We need the metal core of a rubber-faced valve poppet, 300 a year. It is carried by an 8 mm spool stem, whose end face is the datum; the stem has an M4 hole threaded 11 mm deep.

After machining, a nitrile jacket is bonded round the core. The jacket's main body is 23 mm across and runs from the datum to 9 mm, with 2 mm of rubber on each sealing face. Its datum side closes on a ring-shaped lip, 19 mm inside and 21 mm outside. Its far side closes a 3.2 mm hole on the axis.

Oiled air at up to 6.9 bar presses the poppet on the lip with 217 N. The stem pushes it the other way with up to 340 N. A spring pulls it back through the stem with 36 N, and the spool's weight jerks on it as it lands. It moves 3 mm, up to 125 times a minute.

Rubber seals well here only with metal close behind it. The core is therefore a disc 21 mm across and 5 mm thick, as wide as the lip, with 2 mm of rubber on either face and 1 mm round the rim.

A 12 mm hub bridges the 2 mm from disc to datum. It rests metal to metal on the stem, so tightening the thread does not squeeze the rubber, and the 340 N push does not go through the thread. The hub stays 3.5 mm inside the lip all round.

The M4 stud is 9 mm long and cannot bottom in 11 mm of thread. A relief at its root lets the hub seat fully. The spring's 36 N is only about 5 MPa there; the jerk at landing has to be tested.

All of it is turned in brass, which nitrile can be bonded to.

The model, in OpenSCAD:

```openscad
// Poppet.

$fn = 96;

EDGE = 0.5;
M4_D = 4;
M4_PITCH = 0.7;
SEAT_LIP_D = 21;
POPPET_HUB_D = 12;
POPPET_D = SEAT_LIP_D;
POPPET_T = 5;
POPPET_STUD_L = 9;
JACKET_T = 2;
RELIEF_W = 3;  // at the end of a thread

function relief_d(d, pitch) = round((d - 1.5 * pitch) * 10) / 10;

module poppet() {
    relief_r = relief_d(M4_D, M4_PITCH) / 2;

    // A half section of (radius, height) points
    rotate_extrude()
        polygon([
            [0, -POPPET_STUD_L],
            [M4_D / 2 - EDGE, -POPPET_STUD_L],
            [M4_D / 2, -POPPET_STUD_L + EDGE],
            [M4_D / 2, -RELIEF_W / 2],
            [relief_r, -RELIEF_W / 2],
            [relief_r, 0],
            [POPPET_HUB_D / 2, 0],
            [POPPET_HUB_D / 2, JACKET_T],
            [POPPET_D / 2, JACKET_T],
            [POPPET_D / 2, JACKET_T + POPPET_T],
            [0, JACKET_T + POPPET_T]
        ]);
}

poppet();
```
